This is the lower chassis of a small indoor robot, 60,000 a year. Datum: pan axis at the floor; y rearward, mm.
- Deck on z 27.7, with the fenders' 2 mm tabs clamped between at the screws: 2 mm screws from below at (±13.2, -22.5), (±13.2, 26); 3.6 dowels enter 0.8; 18 N down on each rear one.
- Track pods, inner faces x ±19.2: screw seats x ±24.2 at (y, z) (-18.5, 9.9), (-18.5, 21.7), (14, 15.8).
- Idler pins: 3 mm, x 21.2–51.2 at (37, 15.8), loaded 17 N at x 35.5.
- Board underside z 22.2: screws from below into the deck (±14, 50.2), 2.2 holes (±13.6, 19.6), the cell's socket underneath at (0, 23.5).
- Cell 34×52×12 from y 1.3, z 5.6; 1.4 pad above; 1.4 door below with screws (±13.8, -4.4) and 6 mm rear hooks, x ±9.
- Pan motor: 20 can at (0, -12.8), z 6–23.
- Rear face y 55.2: USB-C (-5.2, 24.9), switch (5.6, 24).
- Drive leads, 1.4 mm thick, enter in front, x ±7 to ±13, z 18; the pan gears turn above z 27.

Everything hangs on this piece, so I make it one ABS injection moulding. The cavity forms the underside and the cell's bay, the core the inside, and slides form the sides and rear wall.

The outer walls are 1.5 mm. The bay's 1.2 mm roof separates cell from board and carries the board's seats. Each deck screw has a 6.4 mm pillar tied to the side wall, with its head sunk from below. The rear pillars stand on the bay's roof.

The idler pins carry the hardest load. Each sits 7.8 mm deep, 0.04 mm tight, in a post that ends at x 29. At the post's root, 17 N x 16.3 mm = 277 N mm gives under 10 MPa in a 6.6 mm section, even without its four gussets.

Bosses 5 mm long reach out to the pods' screw seats. The front wall has open slots, so a motor's lead drops in from above. The rear notches are open at the top too, so the board goes in with its socket and switch fitted.

The two forks on the bay's roof grip the drive leads: their slots are 1.2 mm wide for a 1.4 mm lead, which is squeezed by 0.2 mm. A 1.8 mm slot would leave it 0.4 mm loose, and it could lift out toward the pan gears.

The part in CadQuery (millimetres):

```python
"""Tub."""

import math
import cadquery as cq

WALL, RIB, DRAFT, GAP = 1.5, 1.0, 0.7, 0.15
BOSS_D = 4.2
PILOT_D = 1.6
CLEAR_D = 2.3
SINK_D = 4.3
PILLAR_D = 6.4
BOARD_T, BOARD_HOLE = 1.0, 2.2
AXLE_Y, WHEEL_R = 37, 12.6
BAND_T = 1.3
CLEAT_H = 1.9
AXLE_Z = WHEEL_R + BAND_T + CLEAT_H
HUB_D = 6
PIN_D, PIN_L, PIN_END, POST_END = 3, 30, 51.2, 29  # ISO 2338 idler pin in its post
FRAME_X = 19.2
FRAME_SCREWS, FRAME_BOSS_L = [(-18.5, 5.9), (-18.5, -5.9), (14, 0)], 5
TUB_FRONT, TUB_REAR, TUB_LOW, TUB_RIM = -29, 55.2, 4.2, 27.7
FLOOR_Z = TUB_LOW + WALL
DECK_SCREWS_Y, DECK_SCREW_X, DECK_SEAT = (-22.5, 26), 13.2, TUB_RIM - 2.5
DECK_SCREWS = [(s * DECK_SCREW_X, y) for y in DECK_SCREWS_Y for s in (1, -1)]
DOWEL_D, DOWEL_L = 3.6, 0.8  # the deck's bosses pass the fenders' tabs and enter the tub's pillars
LEAD_SLOT, LEAD_SLOT_Z = (6, 13.4), 16.5  # each drive motor's lead travels in its slot as the pod slides home
CELL_T = 12
CELL_FRONT = 1.3
PAD_T = 1.4
DOOR_T, DOOR_FRONT, DOOR_CUP, DOOR_SCREWS = 1.4, -8.2, 1.7, [(13.8, -4.4), (-13.8, -4.4)]
HOOK_X = 9
HOOK_W = 6
BAY_FRONT, BAY_LOW, BAY_T = CELL_FRONT - 0.3, TUB_LOW + DOOR_T, 1.2
BAY_TOP = BAY_LOW + CELL_T + PAD_T
BAY_WINDOW = (7, 19.5, 35.3)  # half width and ends of the opening to the cell's socket
BASE_Z = BAY_TOP + BAY_T + 2
BASE_SCREWS, BASE_PEGS = [(14, 50.2), (-14, 50.2)], [(13.6, 19.6), (-13.6, 19.6)]
USB_X, USB_W, USB_H, PLUG_W, PLUG_H = -5.2, 9.4, 3.7, 12.8, 6.9  # USB-C: receptacle 8.94 x 3.26, plug's grip 12.35 x 6.5
USB_Z, PLUG_SEAT = BASE_Z + BOARD_T + 1.65, TUB_REAR - 0.6
SWITCH_X = 5.6
SWITCH_THROW = 1.5
SWITCH_Z = BASE_Z + BOARD_T + 0.8
STEP_D = 20
STEP_OFFSET = 7
STEP_EARS = 25
EARS = [(s * STEP_EARS / 2, -STEP_OFFSET) for s in (1, -1)]
MODULE = 0.6
PAN_TEETH = 44
PINION_TEETH = 22
PINION_Y = -MODULE * (PAN_TEETH + PINION_TEETH) / 2
PAN_EARS = [(x, PINION_Y - y) for x, y in EARS]
FORK_W = 1.2  # squeezes the 1.4 drive leads
X, Y, Z = cq.Vector(1, 0, 0), cq.Vector(0, 1, 0), cq.Vector(0, 0, 1)


def sin(degrees):
    return math.sin(math.radians(degrees))


def cos(degrees):
    return math.cos(math.radians(degrees))


def tan(degrees):
    return math.tan(math.radians(degrees))


def pins(points, way, d, length, draft=DRAFT):
    """Bosses or cored holes: d across at each point, widening by the draft along the way."""
    if not draft:
        solids = [cq.Solid.makeCylinder(d / 2, length, cq.Vector(p), way) for p in points]
    else:
        solids = [cq.Solid.makeCone(d / 2, d / 2 + length * tan(draft), length, cq.Vector(p), way) for p in points]
    return cq.Workplane("XY").newObject(solids)


def block(x0, x1, y0, y1, z0, z1):
    return cq.Workplane("XY").box(x1 - x0, y1 - y0, z1 - z0, centered=False).translate((x0, y0, z0))


def rib(start, end, way, height, t=RIB, draft=DRAFT):
    """A wall whose top edge runs from start to end; it thickens by the draft toward its root."""
    start, end = cq.Vector(start), cq.Vector(end)
    along = end - start
    root = t / 2 + height * tan(draft)
    return (
        cq.Workplane(cq.Plane(origin=start, xDir=along.cross(way), normal=along))
        .polyline([(t / 2, 0), (-t / 2, 0), (-root, -height), (root, -height)])
        .close()
        .extrude(along.Length)
    )


def fork(seat, mouth, along):
    """A round-bottomed slot that grips a lead lying along a direction at the seat; it opens toward the mouth."""
    r = FORK_W / 2
    return (
        cq.Workplane(cq.Plane(origin=seat, xDir=mouth, normal=along))
        .moveTo(6, r)
        .lineTo(0, r)
        .threePointArc((-r, 0), (0, -r))
        .lineTo(6, -r)
        .close()
        .extrude(1.5, both=True)
    )


def level(spots, z):
    return [(x, y, z) for x, y in spots]


def corners(half, front, rear):
    return [(half, front), (half, rear), (-half, rear), (-half, front)]


def tub_body(inset, low, top):
    """The sides and rear are square outside, where slides form them; all else is drafted."""
    lean = (top - low) * tan(DRAFT)
    side = lean if inset else 0
    half, front, rear = FRAME_X - inset, TUB_FRONT + inset, TUB_REAR - inset
    return (
        cq.Workplane("XY", origin=(0, 0, low))
        .polyline(corners(half - side, front + lean, rear - side))
        .close()
        .workplane(offset=top - low)
        .polyline(corners(half, front, rear))
        .close()
        .loft(ruled=True)
    )


def bay(grow=0.0):
    """The cell's room, open below; grow adds its front wall and roof."""
    half, lean = FRAME_X - WALL + 2 * grow, (BAY_TOP - TUB_LOW) * tan(0.5)
    front, rear = BAY_FRONT - grow, TUB_REAR - WALL + 2 * grow
    low, top = TUB_LOW - 1, BAY_TOP + grow
    return (
        cq.Workplane("XY", origin=(0, 0, low))
        .polyline(corners(half, front - (2 * lean if grow else lean), rear))
        .close()
        .workplane(offset=top - low)
        .polyline(corners(half - lean, front, rear - lean))
        .close()
        .loft(ruled=True)
    )


def tub_room():
    return (
        tub_body(WALL, FLOOR_Z, TUB_RIM + 1)
        .cut(bay(BAY_T))
        .cut(block(-20, 20, DOOR_FRONT - WALL, 5, 0, BAY_LOW + 1.1))
        .union(pins([(0, PAN_EARS[0][1], FLOOR_Z)], Z, STEP_D + 0.8, 3, 0))
    )


def door_outline(grow):
    """The door spans the bay, with an ear beside the pan motor for each screw."""
    length = TUB_REAR - WALL - GAP - DOOR_FRONT + 2 * grow
    return (
        cq.Sketch()
        .push([(0, DOOR_FRONT - grow + length / 2)])
        .rect(2 * (FRAME_X - 0.1) + 20 * grow, length)
        .reset()
        .push([(0, BAY_FRONT - BAY_T / 2 - grow - 10)])
        .rect(2 * (DOOR_SCREWS[0][0] - 3.5 - grow), 20, mode="s")
        .reset()
    )


def make_tub():
    roof = BAY_TOP + BAY_T
    tub = tub_body(0, TUB_LOW, TUB_RIM).cut(tub_room())
    # pillars for the deck's screws, tied to the side walls; the rear ones stand on the bay's roof
    for x, y in DECK_SCREWS:
        foot = (roof if y > 0 else FLOOR_Z) - 0.2
        tub = tub.union(pins([(x, y, TUB_RIM)], -Z, PILLAR_D, TUB_RIM - foot))
        tub = tub.union(rib((x, y, TUB_RIM), (math.copysign(FRAME_X - 1, x), y, TUB_RIM), -Z, TUB_RIM - foot, 1.2 if y > 0 else PILLAR_D - 1.4))
    tub = (
        tub.cut(pins(level(DECK_SCREWS, DECK_SEAT), -Z, SINK_D, DECK_SEAT))
        .cut(pins(level(DECK_SCREWS, DECK_SEAT), Z, CLEAR_D, 3, 0))
        .cut(pins(level(DECK_SCREWS, TUB_RIM - DOWEL_L - 0.2), Z, DOWEL_D + 0.15, 2, 0))
    )
    # seats for the base board: screws from the bay at the rear, pegs at the front
    tub = (
        tub.union(pins(level(BASE_SCREWS, BASE_Z), -Z, PILLAR_D + 1, BASE_Z - roof + 0.2))
        .cut(pins(level(BASE_SCREWS, BASE_Z - BAY_T), -Z, SINK_D, 3))
        .cut(pins(level(BASE_SCREWS, BASE_Z), -Z, CLEAR_D, 3, 0))
        .union(pins(level(BASE_PEGS, BASE_Z), -Z, 3.6, BASE_Z - roof + 0.2))
        .union(pins(level(BASE_PEGS, BASE_Z + BOARD_T + 0.6), -Z, BOARD_HOLE - 0.15, BOARD_T + 1, 0))
    )
    # forks that hold the drive motors' leads away from the gears
    for s in (1, -1):
        tub = tub.union(rib((s * 11.8, 3, BASE_Z + 2.4), (s * (FRAME_X - 1), 3, BASE_Z + 2.4), -Z, BASE_Z + 2.6 - roof))
        tub = tub.cut(fork((s * 14.4, 3, BASE_Z + 0.4), Z, Y))
    # the bay, its window to the cell's socket, and the door's rebate, bosses and slots
    tub = (
        tub.union(pins(level(DOOR_SCREWS, BAY_LOW + DOOR_CUP + 6.5), -Z, BOSS_D, 6))
        .union(pins(level(DOOR_SCREWS, BAY_LOW + DOOR_CUP + 1.1), -Z, PILLAR_D + 2.5, DOOR_CUP + 0.5))
        .cut(bay())
        .cut(block(-BAY_WINDOW[0], BAY_WINDOW[0], *BAY_WINDOW[1:], BAY_TOP - 1, roof + 1))
        .cut(cq.Workplane("XY", origin=(0, 0, BAY_LOW)).placeSketch(door_outline(GAP)).extrude(-2))
        .cut(pins(level(DOOR_SCREWS, BAY_LOW + DOOR_CUP), -Z, PILLAR_D + 0.4, DOOR_CUP + 0.5))
        .cut(pins(level(DOOR_SCREWS, BAY_LOW), Z, PILOT_D, 9, 0))
    )
    for s in (1, -1):
        tub = tub.cut(block(s * HOOK_X - HOOK_W / 2 - 0.2, s * HOOK_X + HOOK_W / 2 + 0.2, TUB_REAR - 2, TUB_REAR, BAY_LOW, BAY_LOW + 1.4))
    # each side: bosses for the track frame, post for the idler pin, slot for the motor's lead
    for s in (1, -1):
        way = X * s
        tips = [(s * (FRAME_X + FRAME_BOSS_L), y, AXLE_Z + z) for y, z in FRAME_SCREWS]
        tub = tub.union(pins(tips, -way, BOSS_D, FRAME_BOSS_L + 0.2))
        tub = tub.cut(pins(tips, -way, PILOT_D, FRAME_BOSS_L + 0.5, 0))
        post = (s * POST_END, AXLE_Y, AXLE_Z)
        tub = tub.union(pins([post], -way, HUB_D + 0.6, POST_END - FRAME_X + 0.2))
        for a in range(0, 360, 90):
            out = cq.Vector(0, cos(a), sin(a))
            root = cq.Vector(s * (FRAME_X - 0.2), AXLE_Y, AXLE_Z)
            gusset = (
                cq.Workplane(cq.Plane(origin=root, xDir=out, normal=out.cross(way)))
                .polyline([(2.5, 0), (8.5, 0), (2.5, 6)])
                .close()
                .extrude(RIB / 2, both=True)
            )
            tub = tub.union(gusset)
        tub = tub.cut(pins([post], -way, PIN_D - 0.04, POST_END - PIN_END + PIN_L, 0))
        tub = tub.cut(pins([post], -way, PIN_D + 0.6, 0.35, -45))
        middle = s * sum(LEAD_SLOT) / 2
        tub = tub.cut(rib((middle, TUB_FRONT - 1, LEAD_SLOT_Z), (middle, TUB_FRONT + 2, LEAD_SLOT_Z), Z, 12, LEAD_SLOT[1] - LEAD_SLOT[0], 1))
    # rear wall: notches for the charging socket and the switch, and a recess for the plug's grip
    for x, width, low, depth in (
        (USB_X, USB_W, USB_Z - USB_H / 2, 2),
        (SWITCH_X, 4.6 + SWITCH_THROW, SWITCH_Z - 1.75, 2),
        (USB_X, PLUG_W, USB_Z - PLUG_H / 2, TUB_REAR - PLUG_SEAT),
    ):
        tub = tub.cut(rib((x, TUB_REAR - depth, low), (x, TUB_REAR + 1, low), Z, 8, width))
    return tub


result = make_tub()
```
